- One tooth's winding in a brushless motor with 36 teeth, 10° apart.
- The insulated tooth is 2.5 mm wide and 14.3 mm long along the motor's axis. Between yoke and tooth head, radii 29.05 to 35.15 mm are free. Between neighbouring heads the slot opens 1.6 mm wide.
- Neighbouring teeth carry the same coil, so each may use half the slot.
- Beyond the bare iron, 14.0 mm long, 3 mm is free at one end and 2.7 mm at the other, above the pins of a circuit board. There the wire that joins two neighbours must pass as well.
- Twelve coils in series must link 12.1 mWb, at 48 µWb a tooth, and stay below 1 ohm cold.
- Both ends must leave at the yoke, to join a neighbour or a circuit board.
- Peak current 10.4 A for short moves, 3.3 A continuous; winding up to 100 °C.
- Needed: 36,000 a year.

The flux linkage fixes the turns: 12.1 mWb / (12 × 48 µWb) = 21. Enamelled copper wire of 0.5 mm fits them in two layers at 0.55 mm pitch. Eleven positions along the tooth take 11 × 0.55 = 6.05 mm of the 6.1 available.

The first layer runs outward from the yoke and the second returns on top of it, so both ends finish at the yoke. About half a millimetre stays free between neighbouring coils at their closest.

A mean turn is about 38 mm long, so twelve coils hold 9.6 m of wire: 0.0172 × 9.6 / 0.196 = 0.84 ohm cold.

The wire is wound directly on the tooth as straight runs and half turns; a tilted half turn steps it on by one pitch. The end turns reach about 2.1 mm past the iron, which leaves 0.6 mm above the board's pins for the joining wire.

The part in CadQuery (millimetres):

```python
"""Coil. X runs along the motor's axis, from the iron's middle away from the circuit board; Z runs outward along the tooth, from the first turn's centre at radius 29.35."""

import cadquery as cq

LAMINATIONS, LAMINATION_T, SHEET_GAP = 39, 0.35, 0.01  # the gap holds coat and adhesive; a sheet more or less brings the stack within 0.2
TOOTH_W = 2.2
EPOXY_T = 0.15
WIRE_D, WIRE_PITCH, TURNS_A_LAYER = 0.5, 0.55, 11  # enamelled wire (IEC 60317 grade 1, under 0.55 overall), in two layers
END_TURN_TUCK = 0.25  # the wire is drawn tight over the tooth's edges
LAMINATION_PITCH = LAMINATION_T + SHEET_GAP
STACK_H = LAMINATIONS * LAMINATION_PITCH - SHEET_GAP
FORMER_W = TOOTH_W + 2 * EPOXY_T
COIL_SIDE_L = STACK_H - 2 * END_TURN_TUCK
BOTH = (-1, 1)


def coil_sides():
    """The wire's runs through the slots as (start, end): out along the tooth, and back on top of itself."""
    outward = [(0, turn, side) for turn in range(TURNS_A_LAYER) for side in BOTH]
    back = [(1, turn, -side) for turn in reversed(range(TURNS_A_LAYER)) for side in BOTH][1:-1]
    sides = [[cq.Vector(end * COIL_SIDE_L / 2, side * (FORMER_W / 2 + (layer + 0.5) * WIRE_PITCH), turn * WIRE_PITCH) for end in (side, -side)]
             for layer, turn, side in outward + back]
    for k in (0, 1):  # the end turn that climbs onto the first layer reaches further out
        sides[len(outward) - k][k] -= cq.Vector(WIRE_PITCH / 2, 0, 0)
    return sides


sides = coil_sides()
edges = [cq.Edge.makeLine(*sides[0])]
for before, after in zip(sides, sides[1:]):
    edges.append(cq.Edge.makeTangentArc(before[1], before[1] - before[0], after[0]))
    edges.append(cq.Edge.makeLine(*after))
path = cq.Wire.assembleEdges(edges)

coil = (
    cq.Workplane("YZ", origin=sides[0][0].toTuple())
    .circle(WIRE_D / 2)
    .sweep(path, transition="transformed")
)

result = coil
```
